Please design the insulating base for the line side of a 600 V, 200 A three-pole knife switch. It hangs in a steel box and sees arcs, heat and the blades' blows. Poles are 92 mm apart; x is from the middle pole, y from the line end, z from the base's upper face.

- Above, each pole: a copper bar, 22 x 4, lies on the face. Its jaw, at y 52.5, reaches down to z -36. Its M8 terminal end, at y 300 and 24.5 to the left, has its underside at z 33.
- Below, each pole: a copper strap, 22 x 60 x 4, centred at y 122.5 and seated at z -10, carries a blade hinge and a fuse clip. An ear on its right, 14 x 30, takes two 4.8 mm tapping screws from below, 22 from the pole's middle at y 114.5 and 130.5. An arc chute hangs at z -10 around the jaw; its gas must leave upward.
- A neutral bar is screwed down at (126, 220) and (126, 280).
- Steel rails hold the base by M5 at (±131, 33), (-131, 300) and (131, 318).
- Another base starts at y 331.

1,500 a year.

Arcs and warm copper call for a thermoset, and the many seats and ribs for a mould; milling them from laminate would be slow on every unit. The base is compression moulded in BMC, with 0.5 to 1° of draft and the mould parting at the floor's top.

The floor is 278 x 307 mm and 4 mm thick. Windows let the jaws through, and a 22 x 5 mm flue beside each takes the arc gas upward. Below, 4 mm ribs between the poles stand 21 mm deep and add 42 mm to the surface path. A cross rib beside the jaws stiffens the floor against the blades' blows.

Each strap lies with its left edge beside a fence 2 mm high, which together with its two screws keeps it from turning. Its screws enter blind holes, 12.5 mm deep, so no tip comes out on the bar's side. Pedestals 33 mm high carry the terminal ends. Most inside corners at the floor have 2 mm radii.

The model, in build123d:

```python
"""Line base, drawn in its place in the box: the upper face, the brief's z 0, lies at z 135."""

from math import cos, radians, sin
from build123d import *

COPPER = 4
DRAFT = 1
WIDE_PILOT = 4.1
CLEAR5 = 5.5
STRAP_WIDE = 22
POLES, LANE = (-92, 0, 92), -24.5
BASE_TOP, BASE_WALL, BASE_ROOT, BASE_HALF, BASE_SPLIT, SEAT_Z, SEAT_RIM, SCREW_HOLE = 135, 4, 2, 139, 328, 125, 2, 12.5
JAW_REACH = 25
HINGE_PITCH = 35
ROTOR = (105, SEAT_Z - COPPER - JAW_REACH)
LINE_JAW_Y = 52.5
LINE_CLIP_Y = ROTOR[0] + HINGE_PITCH
BAR_SCREWS = [(0, 75), (LANE, 190)]
PEDESTAL = (LANE, 320)
TERMINAL_Z = 172
HINGE_SCREWS = [(22, ROTOR[0] + HINGE_PITCH / 2 + v) for v in (-8, 8)]
CHUTE_Y, CHUTE_SCREWS, SPLITTERS, FLUE_WIDE, FLUE = 26, [(-24, 14), (24, 14)], (-33, -40, -47, -54), 22, 5
NEUTRAL_SCREWS = [(126, 220), (126, 280)]
STUD_X = 159
FOOT_X = 131
STUD_YS, FOOT_YS = {-1: (62, 190, 326), 1: (62, 190, 350)}, {-1: (33, 300, 352), 1: (33, 318, 376, 408)}  # left and right


def polar(radius, angle, centre=(0, 0)):
    return centre[0] + radius * cos(radians(angle)), centre[1] + radius * sin(radians(angle))


RAIL_STUDS, FEET = ([(s * x, y) for s in (-1, 1) for y in ys[s]] for x, ys in ((STUD_X, STUD_YS), (FOOT_X, FOOT_YS)))


def level(z):
    return Plane.XY.offset(z)


def outline(*corners):
    """A polygon in the sketch that is being drawn; a corner is (u, v) or (u, v, radius)."""
    with BuildSketch() as polygon:
        with BuildLine():
            Polyline([corner[:2] for corner in corners], close=True)
        make_face()
        for u, v, radius in (corner for corner in corners if len(corner) == 3):
            fillet(polygon.vertices().sort_by_distance((u, v, 0))[0], radius)
    add(polygon.sketch)


def pads(plane, high, size, *points, taper=0, mode=Mode.ADD):
    """Extrudes a circle (diameter) or a rounded rectangle (wide, long, radius) at each point."""
    with BuildSketch(plane) as faces, Locations(*points):
        RectangleRounded(*size) if isinstance(size, tuple) else Circle(size / 2)
    extrude(faces.sketch, high, taper=taper, mode=mode)


def holes(plane, size, *points, reach=6):
    """Cuts through the sheet that lies within reach of the plane."""
    pads(plane.offset(-reach), 2 * reach, size, *points, mode=Mode.SUBTRACT)


def round_roots(piece, z, radius):
    """Rounds a moulding's inside corners that lie on the level z or rise from it."""
    normals = {}
    for face in piece.faces():
        for edge in face.edges():
            if any(abs(end.Z - z) < 0.01 for end in edge.vertices()):
                normals.setdefault(edge, []).append(face.normal_at(edge @ 0.5))
    fillet([edge for edge, n in normals.items() if n[0].dot(n[-1]) < 0.9 and piece.part.is_inside(edge @ 0.5 + (n[0] - n[-1]) / 20)], radius)


def each_pole(*points):
    return [(x + u, y) for u, y in points for x in POLES]


LINE_BOLTS = each_pole((0, ROTOR[0]), (0, LINE_CLIP_Y))
BAR_BOSSES = each_pole(*BAR_SCREWS)
PEDESTALS = each_pole(PEDESTAL)
HINGE_BOSSES = each_pole(*HINGE_SCREWS)
CHUTE_BOSSES = each_pole(*[(u, CHUTE_Y + v) for u, v in CHUTE_SCREWS])


def base_floor(*corners):
    with BuildSketch(level(BASE_TOP)) as floor:
        outline(*[(x, y, 4) for x, y in corners])
    extrude(floor.sketch, -BASE_WALL, taper=DRAFT)
    holes(level(BASE_TOP), CLEAR5, *FEET)


def hanging(down_to, size, *points, draft=DRAFT):
    """A rib, seat or boss under a base's floor."""
    pads(level(BASE_TOP - BASE_WALL), down_to - BASE_TOP + BASE_WALL, size, *points, taper=draft)


def screw_holes(z, way, *points):
    """Blind cored holes that run up (way 1) or down (-1)."""
    pads(level(z), way * SCREW_HOLE, WIDE_PILOT, *points, taper=DRAFT / 2, mode=Mode.SUBTRACT)


def strap_bosses(points):
    """For screws that go in from below."""
    pads(level(BASE_TOP), COPPER, 11, *points, taper=DRAFT)
    screw_holes(SEAT_Z, 1, *points)


first, middle, ear = CHUTE_Y - 5.2, ROTOR[0] + HINGE_PITCH / 2, HINGE_SCREWS[0][0]
partitions = each_pole((0, CHUTE_Y + FLUE + 2.7))
with BuildPart() as base:
    base_floor((-BASE_HALF, 0), (BASE_HALF, 0), (BASE_HALF, BASE_SPLIT), (-BASE_HALF, BASE_SPLIT))
    hanging(62, (36, 10, 1.5), *each_pole((0, CHUTE_Y - 5)), draft=DRAFT / 2)  # these walls keep the splitters in
    hanging(116, (244, 10, 1.5), (0, CHUTE_Y - 5), draft=DRAFT / 2)
    hanging(116, (244, 4, 1.5), BAR_SCREWS[0])  # against the blades' blow
    hanging(110, (4, 310, 1.5), (-46, 170), (46, 170))  # between the phases
    hanging(SEAT_Z - 4, 11, *BAR_BOSSES, *NEUTRAL_SCREWS)
    hanging(SEAT_Z - SEAT_RIM, (34, 19, 2), *each_pole((2, middle)))
    hanging(SEAT_Z, (16, 30, 3), *each_pole((ear, middle)))
    round_roots(base, BASE_TOP - BASE_WALL, BASE_ROOT)
    split(bisect_by=Plane((0, first, BASE_TOP), z_dir=(0, *polar(1, DRAFT / 2))))  # floor, walls and ribs end in one face
    pads(level(BASE_TOP), 12, (236, 4, 1.5), (0, PEDESTAL[1]), taper=DRAFT)
    pads(level(BASE_TOP), TERMINAL_Z - COPPER - BASE_TOP, (18, 12, 1.5), *PEDESTALS, taper=DRAFT)
    round_roots(base, BASE_TOP, BASE_ROOT)
    pads(level(BASE_TOP), 10, (32, 4, 1), *partitions, taper=DRAFT)
    hanging(SEAT_Z, (34, 46, 1), *each_pole((0, CHUTE_Y + 21)))
    hanging(SEAT_Z + SPLITTERS[0] + 2.5, (23, 4, 1), *partitions, draft=DRAFT / 2)  # between flue and jaw
    hanging(SEAT_Z, 11, *CHUTE_BOSSES)
    pads(level(SEAT_Z), -SEAT_RIM, (2 * STRAP_WIDE + 0.2, 22, 1), *each_pole((STRAP_WIDE / 2, middle)), mode=Mode.SUBTRACT)  # a fence sets each strap
    for size, y in (((25.5, 26, 0.5), LINE_JAW_Y), ((FLUE_WIDE, FLUE, 1), CHUTE_Y + FLUE / 2 + 0.35)):  # the flue vents upward
        pads(level(BASE_TOP), SEAT_Z - BASE_TOP, size, *each_pole((0, y)), taper=-DRAFT, mode=Mode.SUBTRACT)
    holes(level(BASE_TOP - BASE_WALL), 12, *LINE_BOLTS, reach=1)
    strap_bosses(HINGE_BOSSES)
    screw_holes(BASE_TOP, -1, *BAR_BOSSES, *NEUTRAL_SCREWS)
    screw_holes(TERMINAL_Z - COPPER, -1, *PEDESTALS)
    holes(level(SEAT_Z), 3.5, *CHUTE_BOSSES, reach=8.5)

result = base.part
```
